We need the transverse stiffener of a welded vehicle frame, just ahead of the rear casters. Measure from the vehicle's centre line and the top of the 5 mm base plate, on which it stands.

Two long ribs, 12 thick and 40 high, cross it at 212 to each side. They run through, and are notched from the top to half their height. The frame's side skirts have their inner faces at 405.5, and are 30 high. Behind it stand two caster tubes of 159 diameter, centred 297.5 to each side and 85.5 behind its middle plane; they must touch it for welding. Between the long ribs there is a belt opening 10 ahead of that plane and a battery 8 behind it.

Each caster pushes up with 2.3 kN, and briefly with twice that on a floor step; its wheels touch the floor 30 from the tube's centre, in any direction. Indoor use; 200 a year.

The rib has to carry caster load inward to the long ribs, so it runs in one piece from skirt to skirt, 811 mm. I cut it from 12 mm S355 by laser: the profile is flat, and the notches come with it.

It is 40 high, like the ribs it crosses. If it took a brief 4.6 kN alone, the bending beside the long rib would be 4,600 x 109 / 3,200, about 157 MPa, with the wheels swung outward.

The notches open downward, 20.25 deep and 12.5 wide, so the rib drops over the long ribs. The half millimetre of play lies on the outer flank; the inner flanks locate the frame's width. Welds on both sides restore the lower half of the section there. The 12 mm thickness puts its rear face against the caster tubes, and keeps it clear of belt opening and battery. The upper corners are cut off at 45 degrees, which leaves ends 20 high to weld to the skirts.

The model, in OpenSCAD:

```openscad
// Cross rib.

$fn = 96;

HALF_W = 410;
COVER_T = 1.5;
SKIRT_T = 3;
RIB_T = 12;
RIB_H = 40;
RIB_Y = 212;
RIB_PLAY = 0.5;

SKIRT_IN = COVER_T + SKIRT_T;
end = HALF_W - SKIRT_IN;

module rib() {
    rotate([90, 0, 0])
        linear_extrude(RIB_T, center = true)
            difference() {
                polygon([
                    [end, 0], [end, RIB_H / 2], [end - RIB_H / 2, RIB_H],
                    [-end + RIB_H / 2, RIB_H], [-end, RIB_H / 2], [-end, 0]
                ]);
                // half laps
                for (side = [-1, 1])
                    translate([side * (RIB_Y + RIB_PLAY / 2), 0])
                        square([RIB_T + RIB_PLAY, RIB_H + RIB_PLAY], center = true);
            }
}

rib();
```
